Between the copper and the iron of a servo motor's stator we need slot insulation, 60,000 pieces a year.

The iron stack is 64 mm long with twelve slots. Each slot lies between two teeth 30° apart and 6.5 wide. The flanks run parallel to their tooth's middle, from 28.8 to 41 mm along it, measured from the shaft axis. The slot's bottom is at radius 42.4 in the middle, its corners have a radius of 0.8, and it opens to the 54 mm bore through a gap of 2.4 between tooth tips 0.8 thick.

A needle winds 64 turns of 0.79 mm wire on each tooth through that gap, so nothing may narrow it. At each end the wire turns over a plastic saddle 4.5 mm high, as wide as the tooth, with edges rounded 0.8.

The drive's link is 680 V, and the winding reaches about 120 °C. Everything is potted in epoxy later. The pieces go in endwise before winding.

The section is the same all along the slot, so a channel drawn to the slot's shape and cut to length does the job. PPSU stands the 120 °C of the winding.

The wall is 0.5, which leaves most of the slot to copper. Outside corners of 0.8 follow the iron, and inside corners of 0.3 give little room away.

The channel wraps both flanks and the bottom, then turns in under the tooth tips with lips 2.8 long. These stop 0.4 short of the opening's edges, so the needle's way stays at its full 2.4.

The length is 70.4, so each end stands 3.2 out of the iron. With the wall's 0.5, the path from wire to iron is 3.7 along the surface. Wire lying on the liner turns with a radius of 0.8 + 0.5 = 1.3, so its turn starts at 4.5 - 1.3 = 3.2, just where the liner ends.

CAD program (build123d, mm):

```python
"""Slot liner."""

from functools import cache
from math import cos, radians
from build123d import *

TEETH = 12
SHEETS = 128
SHEET_T = 0.5
STACK = SHEETS * SHEET_T
HALF_PITCH = 180 / TEETH
STATOR_BORE = 54
TOOTH_W, TOOTH_START, TOOTH_END, SLOT_OPENING, TIP_H = 6.5, 28.8, 41, 2.4, 0.8
LINER_T, LINER_R, LINER_LIP, LINER_OVER = 0.5, 0.3, 2.8, 3.2  # 3.7 of creepage from wire to iron, under resin
LINER_L = STACK + 2 * LINER_OVER


def slot_corners():
    """A slot that lies along X, from one side of its opening round to the other."""
    flank = [Vector(x, TOOTH_W / 2).rotate(Axis.Z, -HALF_PITCH) for x in (TOOTH_START, TOOTH_END)]
    side = [Vector(STATOR_BORE / 2 + TIP_H, -SLOT_OPENING / 2), *flank]
    return [*side, Vector(TOOTH_END / cos(radians(HALF_PITCH)), 0), *(Vector(p.X, -p.Y) for p in reversed(side))]


def liner_corners():
    """The liner follows the slot and ends under the tooth tips."""
    first, *corners, last = slot_corners()
    lips = [corner + (tip - corner).normalized() * LINER_LIP for tip, corner in ((first, corners[0]), (last, corners[-1]))]
    return [lips[0], *corners, lips[1]]


@cache
def make_slot_liner():
    with BuildPart() as liner:
        with BuildSketch():
            with BuildLine():
                FilletPolyline(*liner_corners(), radius=LINER_R + LINER_T)
                offset(amount=LINER_T, side=Side.LEFT)
            make_face()
        extrude(amount=LINER_L / 2, both=True)
    return liner.part


result = make_slot_liner()
```
